- A recess that joins an incubator's front frame to its chamber and houses the inner glass door.
- Datum: the frame's front face, at the centre of its opening (516 x 428 mm in 1.5 mm sheet), positive to the right.
- The chamber, 402 x 322 mm outside with 13 mm corners, starts at depth 45 mm.
- Round it, a seal needs a flat landing 7 mm wide, 8 mm behind the glass, whose back is at depth 42.
- The 3 kg glass turns on two M6 shoulder screws, at top and bottom, at 246 mm, depth 26. Its centre is 240 mm away, so each sees 29 x 240 / 385 = 18 N sideways.
- Spring catches sit at -234 mm, top and bottom, depth 7.
- The chamber's front passes on 0.48 x 200 = 96 N of the samples' weight, and 0.96 x 200 = 192 N while their grid is drawn out 120 mm.
- Up to 80 °C; spills and ethanol.
- 3,000 a year.

Spills land here and get wiped, so the recess is one piece of 1 mm stainless 304 with no lap joints. A drawing die of this size doesn't pay at 3,000 a year. The sheet is cut and its four walls folded forward, and the corners are welded shut and dressed.

The walls end against the frame's back, and their inner faces line up with its opening, so no step holds dirt. The floor is at depth 50 mm, which gives the seal its 8 mm behind the glass.

The floor's cut-out is 402.2 x 322.2 mm. That leaves 0.1 mm all round the chamber, close enough to weld, and the weld passes the load on all round.

One millimetre of sheet would give an M6 screw of 1 mm pitch a single turn of thread. The pivots therefore get 8.7 mm holes for pressed-in nuts. The catches' four small tapping holes have collars. The part is passivated.

CAD program (FreeCAD, mm):

```python
"""Mouth. Its four corners are welded shut and dressed when it is welded in; they are drawn with their reliefs.
Depth runs along +y: the frame's front is at y = 40, and the centre of its opening at x = 0, z = 284."""

import FreeCAD as App
import Part
from FreeCAD import Vector
from math import sqrt

SKIN = 1
PLATE = 1.5
FRONT = 40
MID = 284
BEHIND = FRONT + PLATE
PILOT = 2.7
COLLAR = 1
ROOM_W = 400
ROOM_H = 320
ROOM_R = 12
RECESS_W = 516
RECESS_H = 428
MOUTH = 90
GLASS_X = 246
GLASS_Y = 66
CATCH_X, CATCH_HOLES = -234, [(-6, 7), (6, 7)]
Y, Z = Vector(0, 1, 0), Vector(0, 0, 1)
BOTH = (-1, 1)

CATCH_SCREWS = [(CATCH_X - s * x, FRONT + y, s) for s in BOTH for x, y in CATCH_HOLES]
GLASS_PIVOTS = [(GLASS_X, GLASS_Y, s) for s in BOTH]


def holes(places, d, reach=8):
    """Drills through the top and bottom walls."""
    return [Part.makeCylinder(d / 2, 2 * reach, Vector(x, y, MID + s * RECESS_H / 2 - reach), Z) for x, y, s in places]


def folded(reach, span, t, angle):
    """A wall bent up from the floor at an inside radius of one thickness, turned to its side of the mouth."""
    back = MOUTH + t
    bend = back - 2 * t

    def point(x, y):
        return Vector(x, y, MID - span)

    def on_bend(radius):
        return point(reach + radius / sqrt(2), bend + radius / sqrt(2))

    profile = Part.Wire([
        Part.Arc(point(reach, back), on_bend(2 * t), point(reach + 2 * t, bend)).toShape(),
        Part.LineSegment(point(reach + 2 * t, bend), point(reach + 2 * t, BEHIND)).toShape(),
        Part.LineSegment(point(reach + 2 * t, BEHIND), point(reach + t, BEHIND)).toShape(),
        Part.LineSegment(point(reach + t, BEHIND), point(reach + t, bend)).toShape(),
        Part.Arc(point(reach + t, bend), on_bend(t), point(reach, back - t)).toShape(),
        Part.LineSegment(point(reach, back - t), point(reach, back)).toShape(),
    ])
    strip = Part.Face(profile).extrude(Z * (2 * span))
    # the wall runs on to close the corners
    length = 2 * (span + 0.8 * t)
    run_on = Part.makeBox(t, bend - BEHIND, length, Vector(reach + t, BEHIND, MID - length / 2))
    return strip.fuse(run_on).rotated(Vector(0, 0, MID), Y, angle)


# folded tray
half_w = RECESS_W / 2 - SKIN
half_h = RECESS_H / 2 - SKIN
floor = Part.makeBox(2 * half_w, SKIN, 2 * half_h, Vector(-half_w, MOUTH, MID - half_h))
walls = [
    folded(half_w, half_h, SKIN, 0),
    folded(half_h, half_w, SKIN, 90),
    folded(half_w, half_h, SKIN, 180),
    folded(half_h, half_w, SKIN, 270),
]
mouth = floor.multiFuse(walls).removeSplitter()

# opening for the chamber
room_w = ROOM_W + 2 * SKIN + 0.2
room_h = ROOM_H + 2 * SKIN + 0.2
room = Part.makeBox(room_w, SKIN, room_h, Vector(-room_w / 2, MOUTH, MID - room_h / 2))
corners = [e for e in room.Edges if abs(e.Vertexes[0].Y - e.Vertexes[1].Y) > SKIN / 2]
room = room.makeFillet(ROOM_R + SKIN, corners)
mouth = mouth.cut(room)

# tapping holes for the catches; each has a collar on the far side
collars = [
    Part.makeCylinder((PILOT + SKIN) / 2, COLLAR, Vector(x, y, MID + s * (RECESS_H / 2 + SKIN)), Z * s)
    for x, y, s in CATCH_SCREWS
]
mouth = mouth.multiFuse(collars)
mouth = mouth.cut(holes(GLASS_PIVOTS, 8.7) + holes(CATCH_SCREWS, PILOT))

result = mouth.removeSplitter()
Part.show(result)
```
